A robot's round pedestal stands on a concrete floor. This part is one quarter of the foot that spreads its load and takes the anchors. Three identical quarters complete the circle.

Positions are from the pedestal's centre, with angles from one end of the quarter.
- A mild steel tube, 1400 mm outside and 1370 mm inside, stands on the upper face and must be joined to it permanently.
- Neighbouring quarters meet it at 0° and 90°.
- Four floor anchors stand at a radius of 810 mm, at 11.25°, 33.75°, 56.25° and 78.75°. Each needs a 38 mm passage.
- Each anchor pulls with up to 7 kN when the arm brakes at full reach.
- The whole foot stays within a 2.0 m circle.
- Fitters handle the exposed edges. The floor may be wet or oily.
- 600 a year.

The tube above is mild steel and the joint is permanent, so this is S235 plate, welded. A whole ring would need a plate 1750 mm square and waste its middle. A quarter fits a blank of about 1240 × 410 mm, and quarters nest. Plasma cuts the outline and the four 38 mm holes in one go.

The inner radius of 660 mm leaves a 25 mm ledge inside the tube for a weld. The outer radius of 875 mm leaves 46 mm of plate beyond each hole and stays inside the 2.0 m circle.

An anchor pulls 110 mm outside the tube: 7 kN × 110 mm = 770 N m. Over the 275 mm of tube that belongs to each anchor, 30 mm plate sees 19 MPa. Strength would allow less, and the thickness is there for stiffness under a swinging arm.

The upper curved edges and hole rims are broken by 0.5 mm. The straight ends stay sharp, since they are welded.

The model, in FreeCAD:

```python
"""Floor segment."""

import math
import FreeCAD as App
import Part
from FreeCAD import Vector

EDGE_BREAK = 0.5  # the chamfer on cut edges that a hand meets
FLOOR_D, FLOOR_T, ANCHOR_PCD, ANCHOR_D, ANCHORS, SEGMENTS = 1750, 30, 1620, 38, 16, 4
FLOOR_BORE = 1320

segment = Part.makeCylinder(FLOOR_D / 2, FLOOR_T, Vector(0, 0, 0), Vector(0, 0, 1), 360 / SEGMENTS)
segment = segment.cut(Part.makeCylinder(FLOOR_BORE / 2, FLOOR_T))

for k in range(ANCHORS // SEGMENTS):
    angle = math.radians(180 / ANCHORS + k * 360 / ANCHORS)
    spot = Vector(ANCHOR_PCD / 2 * math.cos(angle), ANCHOR_PCD / 2 * math.sin(angle), 0)
    segment = segment.cut(Part.makeCylinder(ANCHOR_D / 2, FLOOR_T, spot))

top_edges = [e for e in segment.Edges
             if isinstance(e.Curve, Part.Circle) and e.CenterOfMass.z > FLOOR_T - 0.01]
segment = segment.makeChamfer(EDGE_BREAK, top_edges)

result = segment
Part.show(result)
```
